- Keeps a steel tie plate electrically apart from the laminated core of a dry-type transformer. The core is earthed at one other point only, so a second contact would close a current loop.
- Datum: centre of the tie plate, which stands upright and is 60 wide, 832 long and 8 thick, with a flat back.
- The core's face and the clamp's inner face are 10 mm apart; plate and insulation together fill that gap.
- Surface path from plate to core: at least 6 mm.
- Room: packings start 37.5 mm to either side of the datum, and a stepped block 422 mm above it.
- Pressed flat by the limb's bands and the clamps; the plate's pull doesn't pass through it.
- Dry air, beside a winding that may average 140 °C.
- 1,800 a year.

The gap leaves 10 − 8 = 2 mm behind the plate, so the thickness is settled: a 2 mm strip of G11 glass laminate. It insulates, and it stays flat and firm under the squeeze, where a soft sheet would let the plate settle toward the core. G10, a like glass laminate, is rated for only about 130 °C in steady service, 10 °C under the winding's average. G11 is rated for 155 °C, 15 °C above that average.

The strip is 68 × 840 mm, which is 4 mm more than the plate on every side. A current creeping over the surface must cross that margin and then the 2 mm edge, so the path is at least 4 + 2 = 6 mm. Cut flush with the plate, the strip would leave only its own thickness.

The margin still fits. At 34 mm from the centre line it clears the packings by 3.5 mm, and its upper end at 420 mm stays 2 mm below the stepped block.

A plain rectangle does the whole job, so it's sawn from sheet, with no holes or shaped edges.

CAD program (CadQuery, mm):

```python
"""Tie insulation, drawn lying flat: its height runs along Y, and Z points from the core to the tie plate.
The origin is the middle of the face toward the core, 2 behind the plate's back."""

import cadquery as cq

FOOT_H = 40
FOOT_PAD_T = 2
SADDLE_H = 20
TIE_W, TIE_MARGIN = 60, 4  # the insulation stands out all round its tie plate, for creepage to the core
TIE_END = 26
TIE_STRIP_T = 2  # sheet of G11 glass laminate, rated for 155 C; G10 is not enough beside the winding
TIE_PIN_PLAY = 2
LOWER_Z = FOOT_H + FOOT_PAD_T + SADDLE_H
UPPER_Z = LOWER_Z + 800
LOWER_PIN_H, UPPER_PIN_H = 50, 32  # tie pins and packings, above the clamp's underside
TIE_SPAN = UPPER_Z + UPPER_PIN_H - LOWER_Z - LOWER_PIN_H - TIE_PIN_PLAY  # the coils' pressure draws the pins against their holes
TIE_L = TIE_SPAN + 2 * TIE_END
length = TIE_W + 2 * TIE_MARGIN
width = TIE_L + 2 * TIE_MARGIN
thickness = TIE_STRIP_T

result = cq.Workplane("XY").rect(length, width).extrude(thickness)
```
